Round the front half of a robot's base runs a gap between the bumper, whose top edge is 96 mm above the floor, and a plastic shell, whose lower edge is at 134 mm; both are 250 mm in outside radius there. This part closes the gap as a dark line, is joined to the shell's 3 mm edge and carries it, and comes off forward with it for service, while a matching rear half stays put. Behind it four metal blocks present M4 threads at a radius of 246.95 mm, 118 mm above the floor, at 38° and 84° to each side of the front. It is wiped with disinfectant; 300 a year.

A half ring of constant height is a straight strip once unrolled. At this volume I rout it flat from black ASA sheet and roll it hot, which needs no form of its own and no paint. A laser would melt the edge that is glued, and ASA gives off hydrogen cyanide when it burns.

- The wall is 3 mm, the same as the shell's edge, so the glued seam has the full width. The inside radius of 247 mm just clears the blocks.
- The height is 37.8 mm, which leaves 0.1 mm above and below.
- The strip ends 0.5 mm short of the middle plane, so the halves part without rubbing.
- Four countersunk holes, 21.9 mm above the lower edge, meet the threads. The sinks are about 2.25 mm deep, so the heads lie flush and wipe clean while some wall remains under them.

The part in build123d (millimetres):

```python
"""Dark band. z = 0 is its lower edge, 96.1 above the floor; the front is -y."""

import math
from build123d import *

WALL = 3  # covers
BASE_R = 250
BAND_Z, BAND_TOP = 96, 134  # dark band
GLUE = 0.1
BASE_GAP = 0.5  # the base's covers come off in halves: each keeps so far from the body and from their seam
CLEAR = {2.9: 3.2, 3: 3.4, 3.5: 3.8, 4: 4.5, 5: 5.5, 6: 6.6, 8: 8.5, 10: 10.5}
SUNK = {3: 6.8, 4: 9, 5: 11.2, 6: 13.5}  # countersinks for ISO 10642 heads
PLATE_Z = 124
BAND_BLOCK_H = 12
BAND_BLOCK_AZ = [end + az for end in (0, 180) for az in (-84, -38, 38, 84)]
BAND_SCREW_Z = PLATE_Z - BAND_BLOCK_H / 2


def around(azimuth, r=0, z=0):
    """A place at that azimuth, whose -y points outward."""
    return Rot(0, 0, azimuth) * Pos(0, -r, z)


def outline(corners):
    """A polygon on the xy plane; a corner's third number is its radius."""
    with BuildSketch() as sketch:
        Polygon(*[c[:2] for c in corners], align=None)
        for corner in corners:
            if len(corner) > 2:
                fillet(sketch.vertices().sort_by_distance((*corner[:2], 0))[0], corner[2])
    face = sketch.face()
    return face if face.normal_at().Z > 0 else -face


def sector(r0, r1, start, end, z0, z1):
    """A part of a ring between two azimuths."""
    with BuildPart() as solid:
        revolve(Rot(0, 0, start - 90) * (Plane.XZ * outline([(r0, z0), (r1, z0), (r1, z1), (r0, z1)])), Axis.Z, end - start)
    return solid.part


BAND_H, BAND_ARC = BAND_TOP - BAND_Z - 2 * GLUE, 90 - math.degrees(BASE_GAP / BASE_R)
BAND_SCREWS = [around(az, BASE_R, BAND_SCREW_Z - BAND_Z - GLUE) * Rot(90, 0, 0) for az in BAND_BLOCK_AZ]

with BuildPart() as band:
    add(sector(BASE_R - WALL, BASE_R, -BAND_ARC, BAND_ARC, 0, BAND_H))
    with Locations(*BAND_SCREWS[:4]):
        CounterSinkHole(CLEAR[4] / 2, SUNK[4] / 2, 2 * WALL, counter_sink_angle=90)

result = band.part
```
